A travelling dryer tows its current collector along a conductor bar, and one part has to do the towing, hold the supply cable and shield that cable from the aisle. It mounts on an upright arm face, 70 mm wide, with two 6.6 mm holes 40 mm apart and its lower edge 20 mm below them; from the middle between the holes, the collector's 10 mm tow pin is 55 mm to the right and 223 mm down and must float 10 mm up and down, while the 18 mm cable leaves the collector 285 mm down, runs left and rises 52 mm left of the middle, where two M5 clamps sit 31 mm left, 60 and 100 mm down. A jammed collector pulls with up to 200 N along the travel, and passers-by may push the lower edge with 50 N; 200 a year.

All three jobs lie in one plane, so this is a flat 3 mm plate of S235, laser-cut and powder-coated, with no folds.

It is 144 mm wide and reaches 305 mm below the bolts. That covers the cable by 11 mm, both below its run and to the left of its rise. The corners are rounded to 20 mm, since people pass by.

The tow slot is upright, 30 × 10.4 mm: the pin floats 10 mm each way but has only 0.4 mm of play along the travel.

In its own plane the plate is very stiff. A jam makes 200 × 223 = 45 N m, about 4 MPa. A push from the aisle is the harder case: 50 N × 285 mm about the arm's lower edge, taken by the arm's 70 mm of width alone, gives 136 MPa, so the plate springs back.

CAD program (build123d, mm):

```python
"""Collector hanger. Its origin lies between its bolts. It tows the collector by an upright slot, and shields it and the supply cable from the aisle."""

from build123d import *

CLEAR = {3: 3.4, 4: 4.5, 5: 5.5, 6: 6.6, 8: 9, 10: 11}  # ISO 273 clearance holes


def row(count, pitch, middle=0):
    """Evenly spaced places about a middle."""
    return [middle + (k - (count - 1) / 2) * pitch for k in range(count)]


BRACKET_T = 3
ARM_SCREWS = row(2, 40)
HANGER_W, HANGER_Z, HANGER_LOW, HANGER_LAP = 144, 685, 380, 20  # HANGER_Z is its bolts' height
TROLLEY_X = 55
TOW_D = 10
TOW_Z = 462
TOW_RISE = 10
MAINS_X = -52
MAINS_CLAMPS = (585, 625)
CLAMP_STUD = 21


def disc(d, z0, z1, places=((0, 0),), plane=Plane.XY, mode=Mode.ADD):
    with BuildSketch(plane.offset(z0)) as sketch:
        with Locations(*places):
            Circle(d / 2)
    extrude(sketch.sketch, z1 - z0, dir=plane.z_dir, mode=mode)


def holes(d, z0, z1, places=((0, 0),), plane=Plane.XY):
    disc(d, z0, z1, places, plane, Mode.SUBTRACT)


def pad(length, width, radius, z0, z1, places=((0, 0),), plane=Plane.XY, mode=Mode.ADD):
    with BuildSketch(plane.offset(z0)) as sketch:
        with Locations(*places):
            RectangleRounded(length, width, radius)
    extrude(sketch.sketch, z1 - z0, dir=plane.z_dir, mode=mode)


def slots(length, width, angle, z0, z1, places, plane=Plane.XY):
    with BuildSketch(plane.offset(z0)) as sketch:
        with Locations(*places):
            SlotOverall(length, width, rotation=angle)
    extrude(sketch.sketch, z1 - z0, dir=plane.z_dir, mode=Mode.SUBTRACT)


drop = HANGER_Z - HANGER_LOW
with BuildPart() as hanger:
    pad(HANGER_W, drop + HANGER_LAP, 20, 0, BRACKET_T, [(0, (HANGER_LAP - drop) / 2)])
    holes(CLEAR[6], 0, BRACKET_T, [(x, 0) for x in ARM_SCREWS])
    holes(CLEAR[5], 0, BRACKET_T, [(MAINS_X + CLAMP_STUD, z - HANGER_Z) for z in MAINS_CLAMPS])
    slots(TOW_D + 2 * TOW_RISE, TOW_D + 0.4, 90, 0, BRACKET_T, [(TROLLEY_X, TOW_Z - HANGER_Z)])

result = hanger.part
```
